In a prosthetic hand, tendons pull four gear motors out of their seats toward the palm. Something must hold them in. X runs from the palm's rear face, Y from its centre line.

- The gearboxes lie level, at Y ±8.5 and ±20. Each is pulled with up to 33 N, two thirds of it at X 51.
- The bay spans X 8.3 to 53 and Y ±25.1. A 2 mm rod crosses it at X 48.75, 2 mm below the gearboxes.
- M2 threads: (28.5, 0) and (36, 0). Another M2 screw passes at (42.5, 0).
- Tendons pass at X 47.5, Y ±5.5 and ±23.
- A lug 4 mm wide stands on the centre line from X 46.4 forward.
- A fifth motor, 12 mm wide, lies crosswise underneath, turned 20 degrees. Its end bearing, at (29, -34), must be kept from rising. In the 2 mm below the gearboxes, a way 12.3 mm wide, in line with this motor, leads out to it through the bay's side wall.
- Its plug, 8 x 2.8 mm, comes up at (16, 0).
- Encoder boards with bare joints lie close by.
- 100 a year.

Four tendons at 33 N make 132 N, and there are only 2 mm between gearboxes and rod. A printed plate that thin would creep, so this is 2 mm aluminium sheet, laser-cut. It is bare metal, so the joints of the encoder boards need a coat of lacquer.

The plate fills the gap and rests on the rod. The larger share of the pull lands about 2.5 mm from that rod, so it hardly bends the plate. Two screws on the centre line hold the rest.

The plate is 43.9 x 49.5 mm, 0.4 mm clear of the bay all round. The two inner tendons pass 3 mm holes. The outer two run so near the edge that their slots are open there. A notch 4.8 mm wide clears the lug, and an 8.6 mm hole lets the plug through, whose diagonal is 8.5 mm. A tab 11.8 mm wide, turned by the same 20 degrees, reaches out over the fifth motor's bearing.

The model, in CadQuery:

```python
"""Motor retainer. It holds the four finger drives up and, with a tab, the thumb's down; the tendons pass through it."""

import cadquery as cq

PLAY = 0.2  # between printed pieces that slide together
M2_HOLE = 2.4
TENDON_D = 0.5
FINGER_PITCH = 15
FINGERS = {name: (k - 1.5) * FINGER_PITCH for k, name in enumerate(("index", "middle", "ring", "little"))}
THUMB_ROOT = (20, -33, -29, 20, 62)
THUMB_DRUM = 8
PALM_L = 71
THUMB_LEAD_SLOT = (8.6, 3.4)  # for the thumb's plug, between the middle motors
MOTOR_W = 12
MOTOR_H = 10
MOTOR_BACK = 32
MOTOR_ENCODER = 26.5  # from the face to the encoder's board
MOTOR_FACE, MOTOR_PLAY = 40.5, 0.15
MOTOR_Y = dict(zip(FINGERS, (-20, -8.5, 8.5, 20)))
SPOOL_L = 7
SPOOL_HUB = 3.8
SPOOL_FLANGE = 0.8
SPOOL_DRUM = 5.5
SPOOL_R = (SPOOL_DRUM + TENDON_D) / 2
SPOOL_ON = 2  # from the motor's face
DRUM_AT = SPOOL_ON + (SPOOL_HUB + SPOOL_L - SPOOL_FLANGE) / 2
BEARING_ON = 9.2
BEARING_T = 3
DRIVE_END = BEARING_ON + BEARING_T + 2 * MOTOR_PLAY
RETAINER_T, RETAINER_CORNER, RETAINER_EYE = 2, 1.5, 3
GUIDE_LUG = (46.4, 2)  # it carries the rod's middle: x, half width
RETAINER_SCREWS = [(28.5, 0), (36, 0)]
COVER_SCREWS = [(5, 24.8), (42.5, 0)]


def both(half):
    return -half, half


def rectangle(u, v, radius, plane="XY"):
    """A plate between two values along each axis of the plane, with rounded corners."""
    return (
        cq.Workplane(plane)
        .moveTo(sum(u) / 2, sum(v) / 2)
        .rect(u[1] - u[0], v[1] - v[0])
        .extrude(RETAINER_T)
        .edges("|Z")
        .fillet(radius)
    )


def about(middle, size):
    return middle - size / 2, middle + size / 2


def spot(place, *point):
    """A point of a placed piece, in the frame that it is placed in."""
    return (place * cq.Location(point)).toTuple()[0]


THUMB_PLAN = cq.Location((*THUMB_ROOT[:2], 0), (0, 0, 1), THUMB_ROOT[3])  # level, with Y along the root's hinge
DRUM_X = MOTOR_FACE + DRUM_AT
THUMB_ENCODER_X = spot(THUMB_PLAN, THUMB_DRUM, DRUM_AT + MOTOR_ENCODER, 0)[0]
SPOOL_SIDES = {name: 1 if FINGERS[name] > y else -1 for name, y in MOTOR_Y.items()}  # on which the tendon leaves each
TENDON_Y = {name: y + SPOOL_SIDES[name] * SPOOL_R for name, y in MOTOR_Y.items()}
BAY_X, BAY_HALF = (MOTOR_FACE - MOTOR_BACK - PLAY, MOTOR_FACE + DRIVE_END), MOTOR_Y["little"] + MOTOR_H / 2 + MOTOR_PLAY

x, half = (BAY_X[0] + 2 * PLAY, BAY_X[1] - 2 * PLAY), BAY_HALF - 2 * PLAY
tab = rectangle(
    about(THUMB_DRUM, MOTOR_W - PLAY),
    (DRUM_AT - DRIVE_END + PLAY, MOTOR_BACK / 2),
    RETAINER_CORNER,
    cq.Plane(THUMB_PLAN),
)
notch = rectangle((GUIDE_LUG[0] - 2 * PLAY, PALM_L), both(GUIDE_LUG[1] + 2 * PLAY), RETAINER_CORNER / 3)
plate = (
    rectangle(x, both(half), RETAINER_CORNER)
    .union(tab)
    .cut(notch)
    .pushPoints([(DRUM_X, TENDON_Y[finger] + SPOOL_SIDES[finger] * RETAINER_EYE) for finger in ("index", "little")])
    .slot2D(3 * RETAINER_EYE, RETAINER_EYE, 90)
    .cutBlind(RETAINER_T)
)
for d, places in (
    (M2_HOLE, [*RETAINER_SCREWS, COVER_SCREWS[1]]),
    (RETAINER_EYE, [(DRUM_X, TENDON_Y[finger]) for finger in ("middle", "ring")]),
    (THUMB_LEAD_SLOT[0], [(THUMB_ENCODER_X, 0)]),
):
    plate = plate.pushPoints(places).circle(d / 2).cutBlind(RETAINER_T)

result = plate
```
